Fourteen 12.7 mm steel balls must stay evenly spaced on a 69.8 mm circle in a pump bearing. Design the cage that separates them.

All positions are from the bearing axis and the ball-centre plane, z = 0. The inner ring offers two ground lands, 62.9 mm in diameter, from about 5.7 to 9.3 mm on each side of that plane. The outer ring's smallest bore is 77.4 mm. Both rings end at z = ±10, and the cage must stay at least 0.5 mm inside those planes.

The balls are put in radially from outside, after the cage is over the inner ring; the outer ring then keeps them in. The shaft turns at 3,000 rpm and the balls travel round at 0.418 of that, pushing the cage along. It carries no bearing load. Oil or grease reaches 120 °C. Volume is 20,000 a year, in batches shared with other sizes.

Long service in 120 °C oil would age a moulded plastic cage, and shared batches don't favour press tools for one size. I use a single ring of cast brass, which is softer than the steel it rubs on.

The ring rides on both inner lands with a 63.2 mm bore, 0.3 mm of play. Pockets are 13.1 mm, 0.4 mm over the balls, so the lands centre the cage before the balls do. As the outer ring keeps the balls in, the pockets are plain radial holes without retaining noses.

At 74.8 mm outside, the wall is 5.8 mm thick and spans the pitch circle, so the bars meet the balls at their widest. The bars are 1.0 mm thick at the bore and 3.6 mm outside. A width of 18 mm leaves 2.45 mm rims beside the pockets and sets the cage 1 mm behind the ring faces.

It is turned from centrifugally cast tube, then drilled and reamed on an indexing jig. Tumbling removes the burrs.

The model, in CadQuery:

```python
"""Cage."""

import cadquery as cq

BALL_D = 12.7  # 1/2 inch, ISO 3290
BALLS = 14
PITCH_D = 69.8
INNER_SHOULDER_D = 62.9  # two ground lands that guide the cage
GUIDE_PLAY = 0.3  # on the diameter, between the cage and the inner ring's lands
CAGE_BORE = INNER_SHOULDER_D + GUIDE_PLAY
CAGE_OUTSIDE = 74.8
CAGE_WIDTH = 18  # set back from both faces
CAGE_CHAMFER = 0.2
POCKET_D = 13.1  # plain reamed pockets, with more play than the guide

cage = (
    cq.Workplane("XY")
    .circle(CAGE_OUTSIDE / 2)
    .circle(CAGE_BORE / 2)
    .extrude(CAGE_WIDTH / 2, both=True)
    .edges("%CIRCLE")
    .chamfer(CAGE_CHAMFER)
)

# Radial pockets, right through the wall
pocket = (
    cq.Workplane("YZ", origin=((PITCH_D - BALL_D) / 2, 0, 0))
    .circle(POCKET_D / 2)
    .extrude(BALL_D)
)
for i in range(BALLS):
    cage = cage.cut(pocket.rotate((0, 0, 0), (0, 0, 1), i * 360 / BALLS))

result = cage
```
